In a small turning plant stand the drive motor must lift out for repair and go back without the gears being reset. Design the piece that joins it to the printed floor. Five a year.

Datum: the motor's axis, x pointing away from the tower's centre. The motor is a NEMA 17: 42 mm square, pilot 22 mm across and 2 mm high, M3 threads 4.5 mm deep on a 31 mm square. It stands on top, shaft down. The floor has a flat-bottomed nest, 46.2 mm in x and 66.4 mm in y, with M3 threads at (-15, 27) and (15, -27). A 25 mm hole in the nest clears the pinion. The gears' centre distance lies along x.

The motor weighs 0.22 kg, gives up to 0.175 N m and runs warm for hours; the floor under it is plastic.

Position along x matters most, so the plate is 46 mm in that direction and has 0.2 mm of play in its nest. In y it is 66 mm long. That puts the two fixing holes 6 mm outside the motor's body, where a key reaches them from above.

Aluminium spreads the motor's heat over the whole nest instead of leaving it at the motor's face. Laser-cutting the sheet needs no tooling. The blank has 4 mm corners and a 22.2 mm hole that centres the motor's pilot.

The plate must lie flat, so the motor's four screws are countersunk from below. At 3.04 mm the sheet takes the 7.3 mm countersinks and leaves about 1 mm of straight hole above them. An M3 x 6 screw then reaches about 3.2 mm into the motor's 4.5 mm thread. Those four holes are drilled and countersunk in a jig after cutting.

The model, in FreeCAD:

```python
"""Motor plate. NEMA 17 face. It drops into a nest that fixes the mesh, lifts out with motor and pinion, and spreads the motor's heat."""

import FreeCAD as App
import Part
from FreeCAD import Vector

CLOSE = 0.2  # play of the small pilots that place the pinion
CLEAR_M3 = 3.4
PLATE_L = 46
PLATE_W = 66
PLATE_T = 3.04
PLATE_CORNER = 4
PLATE_SINK = 7.3
PLATE_HOLES = [(-15, 27), (15, -27)]
MOTOR_HOLES = 31
MOTOR_PILOT = 22


def square(side):
    return [(x * side / 2, y * side / 2) for x, y in ((1, 1), (-1, 1), (-1, -1), (1, -1))]


plate = Part.makeBox(PLATE_L, PLATE_W, PLATE_T, Vector(-PLATE_L / 2, -PLATE_W / 2, 0))
corners = [e for e in plate.Edges if abs(e.Length - PLATE_T) < 1e-6]
plate = plate.makeFillet(PLATE_CORNER, corners)

cuts = [Part.makeCylinder((MOTOR_PILOT + CLOSE) / 2, PLATE_T + 2, Vector(0, 0, -1))]
for x, y in PLATE_HOLES + square(MOTOR_HOLES):
    cuts.append(Part.makeCylinder(CLEAR_M3 / 2, PLATE_T + 2, Vector(x, y, -1)))

# 90 degree countersinks, open at the underside
sink_depth = (PLATE_SINK - CLEAR_M3) / 2
for x, y in square(MOTOR_HOLES):
    cuts.append(Part.makeCone(PLATE_SINK / 2, CLEAR_M3 / 2, sink_depth, Vector(x, y, 0)))

for tool in cuts:
    plate = plate.cut(tool)

result = plate.removeSplitter()
Part.show(result)
```
